This part sits on top of a leaning mast on a survey aircraft and holds a satellite receiver with a compass, which has to lie level.

Datum: the foot of the mast's axis on the deck.
- Mast: carbon tube, 10 mm outside and 8 mm inside, leaning 15 degrees. Its upper end is 79 mm up the axis. Glued joint.
- Receiver: 50 mm disc, 22 g, glued on. Its underside is level, 81 mm above the deck, and centred on the mast's axis at that height.
- The receiver's cable comes up inside the mast and must reach its underside.
- Weight counts, high on the aircraft. Yearly need: 100.

Two directions meet here: a level seat and a socket tilted by 15 degrees. Printing in PA12 makes both in one piece, and 22 g asks little of it.

The seat is a thin disc, 50 mm across at the top to match the receiver and only 2.5 mm thick, with its edge tapered in below. A short cone under it spreads the load from the narrow collar into the disc.

The collar follows the mast's axis and grips 14 mm of tube. It narrows from 15 mm across at the top to 12.6 mm at its lower end, where there is little to carry. The bore is 10.3 mm, for glue and print tolerance.

The tube stops under the disc against a shoulder. From there an 8 mm hole, as wide as the tube's inside, goes on through the disc, so the cable comes out directly under the receiver.

The part in CadQuery (millimetres):

```python
"""Mast head. A level dish on the leaning mast; its origin is the mast's foot."""

import math
import cadquery as cq

TUBE_WALL = 1
MAST_LEAN = 15
MAST_D = 10
MAST_L = 76
MAST_START = 3
MAST_HEAD_D = 50
MAST_HEAD_Z = 81
PRINT_PLAY = 0.3
MAST_WAY = MAST_D - 2 * TUBE_WALL
MAST_HEAD_Y = -MAST_HEAD_Z * math.tan(math.radians(MAST_LEAN))

top = MAST_START + MAST_L

dish = cq.Workplane(
    obj=cq.Solid.makeCone(
        MAST_HEAD_D / 2 - 4, MAST_HEAD_D / 2, 2.5,
        pnt=cq.Vector(0, MAST_HEAD_Y, MAST_HEAD_Z - 2.5),
    )
)
neck = cq.Workplane(
    obj=cq.Solid.makeCone(
        7, 12, 5, pnt=cq.Vector(0, MAST_HEAD_Y + 0.8, MAST_HEAD_Z - 7.5)
    )
)
socket = cq.Workplane(
    obj=cq.Solid.makeCone(6.3, 7.5, 14, pnt=cq.Vector(0, 0, top - 14))
).rotate((0, 0, 0), (1, 0, 0), MAST_LEAN)

bore = (
    cq.Workplane("XY", origin=(0, 0, top - 15))
    .circle((MAST_D + PRINT_PLAY) / 2)
    .extrude(15)
    .faces(">Z")
    .workplane()
    .circle(MAST_WAY / 2)
    .extrude(10)
    .rotate((0, 0, 0), (1, 0, 0), MAST_LEAN)
)

result = dish.union(neck).union(socket).cut(bore)
```
